We need the link between a squeegee's lift and its swinging arm. It moves up and down on two parallel links and carries the arm's upright pin. It lives in dirty water; 300 a year.

Datum: robot's middle, y to the rear, z from the floor, lift down.

- Link pins, 8 mm, along x at (y 54.9, z 35) and (y 70.9, z 69). The links with their bushes are 62 mm wide. An actuator pulls at the upper pin with up to 600 N.
- Swing pin, 10 mm, at y = 115. The arm's boss with its bushes fills z = 27.3 to 67.7.
- The arm's front corners, at (±27, 97.4) and z = 44 to 49, must be stopped at 15° of swing either way.
- Two centring springs end at (±27, 104), z = 58.5.

Arm and tool weigh 35 N, centred 140 mm behind the swing pin. Raised, the head passes a window x ±42, y 32 to 134.

The two sets of pins lie at right angles, so one blank of 3 mm stainless is bent both ways from a common web: two cheeks forward for the links, two lugs to the rear for the swing pin. That saves welding, and the pivots are reamed in line after bending.

The cheeks stand 62.6 mm apart, which leaves the links 0.3 mm a side. The lugs' inner faces are at z = 27 and 68, again 0.3 mm at each end of the boss. The moment of arm and tool, 35 × 140 = 4,900 N mm, becomes about 110 N at each lug. The actuator's 600 N bears on both cheeks with 600 / (2 × 8 × 3) = 12.5 MPa.

The web's rear face is at y = 91, exactly where the arm's corner arrives at 15°: 17.6 cos 15° + 27 sin 15° = 24 mm ahead of the pin. So the web is the stop. The upper lug widens to ±35 mm and has two M3 threads for the spring posts.

CAD program (FreeCAD, mm):

```python
"""Squeegee head. The moving end of the squeegee's links; its two lugs take the swing pin. The origin is on the floor, 91 mm behind the robot's middle; local +y is forward and +x is the robot's right."""

import math
import FreeCAD as App
import Part
from FreeCAD import Vector

X, Y, Z = Vector(1, 0, 0), Vector(0, 1, 0), Vector(0, 0, 1)
SIDES = (1, -1)  # right, left
T = 3  # steel sheet
LINK, LINK_W, LIFT = 100, 54, 30  # between pivots; inside width; travel
LINK_RUN = math.sqrt(LINK**2 - (LIFT / 2) ** 2)
FORK_W = LINK_W + 2 * T + 2.6
PIN_D = 8
SQUEEGEE_PIVOTS = [(-44, 50), (-28, 84)]
SQUEEGEE_PINS = [(y + LINK_RUN, z - LIFT / 2) for y, z in SQUEEGEE_PIVOTS]
SWING_Y = 115
SWING_PIN_D = 10
HEAD_Y = 91
HEAD_Z = (24, 71)
SPRING_X = 27
SPRING_Y = (104, 185)


def both(half):
    """A symmetric outline from its half at +x."""
    return [*half, *[(-p[0], *p[1:]) for p in reversed(half) if p[0]]]


def outline(points):
    """A face through corners (point, radius)."""
    corners = []
    for i, (p, r) in enumerate(points):
        if not r:
            corners.append((p, None, p))
            continue
        a = (points[i - 1][0] - p).normalize()
        b = (points[(i + 1) % len(points)][0] - p).normalize()
        half = a.getAngle(b) / 2
        run = r / math.tan(half)
        middle = p + (a + b).normalize() * (r / math.sin(half) - r)
        corners.append((p + a * run, middle, p + b * run))
    edges = []
    for i, (start, middle, end) in enumerate(corners):
        edges.append(Part.LineSegment(corners[i - 1][2], start).toShape())
        if middle is not None:
            edges.append(Part.Arc(start, middle, end).toShape())
    return Part.Face(Part.Wire(edges))


def plate(points, z):
    """A level sheet with the outline (x, y, radius), its underside at z."""
    return outline([(Vector(x, y, z), r) for x, y, r in points]).extrude(Z * T)


def brick(xs, ys, zs):
    return Part.makeBox(xs[1] - xs[0], ys[1] - ys[0], zs[1] - zs[0], Vector(xs[0], ys[0], zs[0]))


def holes(d, points, along, depth):
    """Holes from these points, along a direction."""
    return [Part.makeCylinder(d / 2, depth, Vector(*p), along) for p in points]


def fold(edge, outward, toward, width, t):
    """A square bend of inner radius t from the middle of an edge on the sheet's inner face."""
    along = outward.cross(toward)
    corners = [edge + along * (u * width / 2) - toward * (v * t) for u, v in ((-1, 0), (1, 0), (1, 1), (-1, 1))]
    section = Part.Face(Part.makePolygon(corners + corners[:1]))
    return section.revolve(edge + toward * t, along, 90)


def channel(inside, span, cheek):
    """A U of 3 mm sheet: its web's back on y = 0 over span in z, its cheeks toward +y with the outline (y, z)."""
    parts = [brick((T - inside / 2, inside / 2 - T), (0, T), span)]
    for side in SIDES:
        parts.append(fold(Vector(side * (inside / 2 - T), T, sum(span) / 2), X * side, Y, span[1] - span[0], T))
        face = outline([(Vector(side * inside / 2, y, z), r) for y, z, r in cheek])
        parts.append(face.extrude(X * (side * T)))
    return parts


def cross_holes(d, points):
    return holes(d, [(-60, y, z) for y, z in points], X, 120)


((toe, low), (reach, high)), pin = ((HEAD_Y - y, z) for y, z in SQUEEGEE_PINS), HEAD_Y - SWING_Y
span = (HEAD_Z[0] + 2 * T + 3, HEAD_Z[1] - 2 * T - 3)

parts = channel(FORK_W, span, [(2 * T, span[0], 0), (12, low - 11, 3), (toe + 11, low - 11, 9), (toe + 11, low + 8, 9), (reach + 11, high + 11, 9), (reach - 11, high + 11, 9), (2 * T, span[1], 0)])
parts += [
    brick((-22, 22), (0, T), (span[0] - 3, span[1] + 3)),
    fold(Vector(0, 0, span[0] - 3), Z * -1, Y * -1, 44, T),
    fold(Vector(0, 0, span[1] + 3), Z, Y * -1, 44, T),
    plate(both([(22, -T, 0), (22, pin - 13, 14)]), HEAD_Z[0]),
    plate(both([(22, -T, 0), (35, -7, 3), (35, -22, 5), (14, pin - 13, 10)]), HEAD_Z[1] - T),
]
head = parts[0].multiFuse(parts[1:]).removeSplitter()

cutters = cross_holes(PIN_D, [(toe, low), (reach, high)])
cutters += holes(SWING_PIN_D, [(0, pin, HEAD_Z[0])], Z, HEAD_Z[1] - HEAD_Z[0])
cutters += holes(3, [(s * SPRING_X, HEAD_Y - SPRING_Y[0], HEAD_Z[1]) for s in SIDES], Z * -1, T)
for cutter in cutters:
    head = head.cut(cutter)

result = head
Part.show(result)
```
